Design the follower that rides in a self-reversing screw and pulls a cable guide along a reel.

Heights are from the screw's axis. The screw is stainless, 20 mm in diameter, with two crossed grooves of 20 mm lead. Each is 3 mm wide. Its flanks are straight down to a height of 8.5 mm, and a round root ends at 7.

The follower stands in a plastic block, in a 15 mm bore square to the screw. At the top the bore widens to 18.5 mm, from 15.9 up to 18, where a flat plate closes it. It must swivel freely, about 19° each way, and swings from one side to the other at the ends of the screw.

It has to go straight on where the grooves cross. The load is up to 270 N along the screw, with water and grit about. It should wear before the screw does, and be cheap to replace. 200 a year plus spares.

Phosphor bronze runs well on stainless steel and wears first, which spares the costly screw. The body is turned: a 14.95 mm journal that swivels in the block, and an 18 mm head that hangs on the step with 0.1 mm under the plate.

The blade is milled below it. Where the grooves cross at 38°, the opening along the groove is (3 + 3 cos 38°)/sin 38°, or 8.7 mm. A blade 13 mm long bridges that and can't take the wrong branch.

It is 2.7 mm wide in the middle, for 0.3 mm of play, and curves in to 0.8 mm at its tips so that it can follow the tight turn at each end.

Its foot is hollowed to 8.3 mm radius round a line square to the blade, at the height of the screw's axis. So it bears on the straight flanks and stays off the groove's floor, where grit collects: by 1.3 mm in the middle and, with the blade turned 19°, by about 1 mm at its ends. 270 N over the blade's root, about 27 mm², is 10 MPa in shear.

The model, in OpenSCAD:

```openscad
// Pawl. z runs out from the screw's axis; the blade lies along y, long enough to bridge a crossing and tapered to pass the turns.

$fn = 96;
eps = 0.01;

SIDES = [1, -1];
SCREW_D = 20;
BALL_GROOVE = [1.5, 8.5];
NUT_SIZE = [32, 38, 36];

PAWL_BLADE = [2.7, 13];
PAWL_TIP = 0.8;
PAWL_FOOT = SCREW_D / 2 + 0.3;
PAWL_D = 15;
PAWL_HEAD = 18;
PAWL_ROOT = BALL_GROOVE[1] - 0.2;
PAWL_LOW = sqrt(pow(PAWL_ROOT, 2) - pow(PAWL_BLADE[1] / 2, 2)) + 0.6;

top = NUT_SIZE[2] / 2 - 0.1;
edge = 0.3;

module body() {
    r = (PAWL_D - 0.05) / 2;
    head = PAWL_HEAD / 2;
    rotate_extrude()
        polygon([
            [0, PAWL_FOOT],
            [r - edge, PAWL_FOOT],
            [r, PAWL_FOOT + edge],
            [r, top - 2],
            [head - edge, top - 2],
            [head, top - 2 + edge],
            [head, top - edge],
            [head - edge, top],
            [0, top]
        ]);
}

module blade_outline() {
    wide = PAWL_BLADE[0] / 2;
    long = PAWL_BLADE[1] / 2;
    tip = PAWL_TIP / 2;
    bulge = wide - tip;
    r = (long * long + bulge * bulge) / (2 * bulge);
    half = asin(long / r);
    steps = 12;
    polygon([
        for (s = SIDES, i = [-steps:steps])
            let (a = half * i / steps)
            s * [wide - r + r * cos(a), r * sin(a)]
    ]);
}

difference() {
    union() {
        body();
        translate([0, 0, PAWL_LOW])
            linear_extrude(PAWL_FOOT - PAWL_LOW + eps)
                blade_outline();
    }
    rotate([0, 90, 0])
        cylinder(r = PAWL_ROOT, h = 20, center = true);
}
```
